When a thruster runs astern, its shaft tries to slide out backward. Something on the shaft's front end has to bear on the front bush and stop it.

Measure from the front face of the bush's flange, z = 0, forward positive.

- Shaft: stainless steel, 5.97 mm diameter, ending at z = 8. It has a groove 3.6 wide and 5.4 in diameter, centred at z = 3.7.
- Bush: plastic, flange 12 mm across, standing still.
- Running gap: 0.2 mm with the shaft in mid-play, 0.4 mm in all.
- A fixed motor lead passes alongside, its near side 8 mm from the shaft's axis.

Thrust astern is 22.5 N at up to 3,800 rpm, fully under water, sometimes brackish. It must come off with a hand tool to change the bushes. Two per boat, 200 a year.

I turn a plain ring from stainless 316, which suits brackish water and a wet plastic bush. The bore is reamed to 6 mm.

The lead limits the outside. At 14 mm diameter the ring clears it by 1 mm and leaves a 4 mm wall, just enough for an M3 set screw 4 mm long that ends below the surface. The screw stands in the shaft's groove, so if its grip slips the groove's shoulder still holds the shaft. That shoulder is only 0.285 mm deep, and little more than half a turn would back the screw out of it, so the screw goes in with medium thread lock, which a hex key still undoes.

The screw sits at mid-length and must meet the groove at z = 3.7. With the face at 0.2 mm, that makes the ring 7 mm long and the same either way round.

Both outer edges have 0.5 mm chamfers. The remaining 13 mm face covers the whole 12 mm flange, and 22.5 N on about 85 mm² is only 0.27 MPa.

CAD program (build123d, mm):

```python
"""Shaft collar. z = 0 is its aft face, which in mid-play stands 0.2 mm ahead of the bush's flange."""

from build123d import *

BASE = (Align.CENTER, Align.CENTER, Align.MIN)
PORT = (1, 0, 0)
LEAD_IN = 0.5
SHAFT_D = 6
COLLAR_D = 14
COLLAR_L = 7


def facing(point, way, across=None):
    """A place whose z points along way."""
    return Location(Plane(origin=point, z_dir=way, x_dir=across))


with BuildPart() as collar:
    Cylinder(COLLAR_D / 2, COLLAR_L, align=BASE)
    chamfer(collar.edges().filter_by(GeomType.CIRCLE), LEAD_IN)
    Hole(SHAFT_D / 2)
    with Locations(facing((0, 0, COLLAR_L / 2), PORT)):
        Cylinder(1.5, COLLAR_D, align=BASE, mode=Mode.SUBTRACT)  # M3

result = collar.part
```
